Third in a servo's train, this wheel passes its torque to a steel pinion pressed into it: 0.39 N m at stall and 0.13 N m in running, at up to 171 rpm. From the pinion's shoulder as zero, the spigot is 4.535 mm across and 2.0 mm long. The driving pinion is steel, with 10 teeth of module 0.4 at 20°, shifted outward by 0.4 module; it spans -0.5 to +2.0 mm on an axis 9.4 mm away, between other gears that end at -0.5 mm and a fixed thrust face at +2.25 mm, and 50,000 wheels are needed each year.

Centres of 9.4 mm leave 37 teeth, shifted inward by 0.4 module. Only 2.75 mm lies between the neighbours, so the wheel is a plain disc 2.0 mm thick. That keeps 0.5 mm to the gears on one side and 0.25 mm of end play on the other.

Stall puts 0.39 N m / 7.4 mm = 53 N on the teeth, or 66 MPa over face and module. With a form factor of about 4 the roots see some 270 MPa, too near brass's yield. Flank pressure in running is 0.418 x √(18.7 x 206,000 / (2 x 0.54)) = 790 MPa, close to the limit of tempered steel. So the wheel is 42CrMo4, turned from quenched and tempered bar and hobbed.

The bore is 4.5 mm, reamed, which grips the spigot by about 0.035 mm. A 0.2 mm chamfer at the shoulder side leads the spigot in.

CAD program (FreeCAD, mm):

```python
"""Wheel C. The pinion's shoulder bears at z = 0 and the wheel lies below it, so the brief's plus heights are minus z here."""

import math
import FreeCAD as App
import Part
from FreeCAD import Vector


class Mesh:
    def __init__(self, module, pinion, wheel, shift, face, backlash):
        self.module = module
        self.pinion = pinion
        self.wheel = wheel
        self.shift = shift
        self.face = face
        self.backlash = backlash  # the wheel's teeth are thinned by the backlash


MESH_C = Mesh(0.4, 10, 37, 0.4, 2.0, 0.07)  # the driving pinion and this wheel
PRESSURE_ANGLE = 20
NOSE_R = 0.2
BORE_C = 4.5


def tip_diameter(module, teeth, shift):
    return module * (teeth + 2 + 2 * shift)


def wheel_d(mesh):
    return tip_diameter(mesh.module, mesh.wheel, -mesh.shift)


def tooth_gaps(z, module, teeth, shift, backlash, tip):
    """The gaps between involute teeth, cut a little past the tip circle; a tooth points along +x."""
    pressure = math.radians(PRESSURE_ANGLE)
    base, root, out = module * teeth / 2 * math.cos(pressure), module * (teeth / 2 - 1.25 + shift), tip / 2 + 0.05 * module
    thick = module * (math.pi / 2 + 2 * shift * math.tan(pressure)) - backlash

    def flank(radius, side):
        roll = math.acos(min(base / radius, 1))
        half = math.pi / teeth - thick / (module * teeth) - (math.tan(pressure) - pressure) + (math.tan(roll) - roll)
        return Vector(radius * math.cos(half), side * radius * math.sin(half), z)

    foot = root + module / 5  # below it the root is round
    start = max(base, foot)
    radii = [start + (out - start) * share for share in (0, 0.08, 0.25, 0.55, 1)]

    def flank_edges(side):
        """One side of the gap, from the tip down to the foot."""
        spline = Part.BSplineCurve()
        spline.interpolate([flank(radius, side) for radius in radii])
        edges = [spline.toShape()]
        if foot < base:
            edges.append(Part.LineSegment(flank(foot, side), flank(base, side)).toShape())
        return edges

    root_arc = Part.Arc(flank(foot, 1), Vector(root, 0, z), flank(foot, -1)).toShape()
    out_arc = Part.Arc(flank(out, 1), Vector(out, 0, z), flank(out, -1)).toShape()
    gap = Part.Face(Part.Wire(flank_edges(1) + [root_arc] + flank_edges(-1)[::-1] + [out_arc]))
    return [gap.rotated(Vector(0, 0, 0), Vector(0, 0, 1), (i + 0.5) * 360 / teeth) for i in range(teeth)]


def wheel_gaps(z, mesh):
    return tooth_gaps(z, mesh.module, mesh.wheel, -mesh.shift, mesh.backlash, wheel_d(mesh))


def round_edge(part, x, z, diameter, y=0):
    """The circular edge of about that diameter round (x, y) at a height."""
    return [edge for edge in part.Edges if isinstance(edge.Curve, Part.Circle) and (edge.Curve.Center - Vector(x, y, z)).Length < 1e-3 and abs(edge.Curve.Radius - diameter / 2) < 0.09]


mesh = MESH_C
seat = BORE_C

gear = Part.makeCylinder(wheel_d(mesh) / 2, mesh.face, Vector(0, 0, -mesh.face))
gear = gear.cut(Part.makeCylinder(seat / 2, mesh.face + 2, Vector(0, 0, -mesh.face - 1)))
gear = gear.makeChamfer(NOSE_R, round_edge(gear, 0, 0, seat))
# turn the cylinder's seam into a gap, so that it splits no tooth tip
gear = gear.rotated(Vector(0, 0, 0), Vector(0, 0, 1), 180 / mesh.wheel)
gear = gear.cut([gap.extrude(Vector(0, 0, -mesh.face)) for gap in wheel_gaps(0, mesh)])

result = gear
Part.show(result)
```
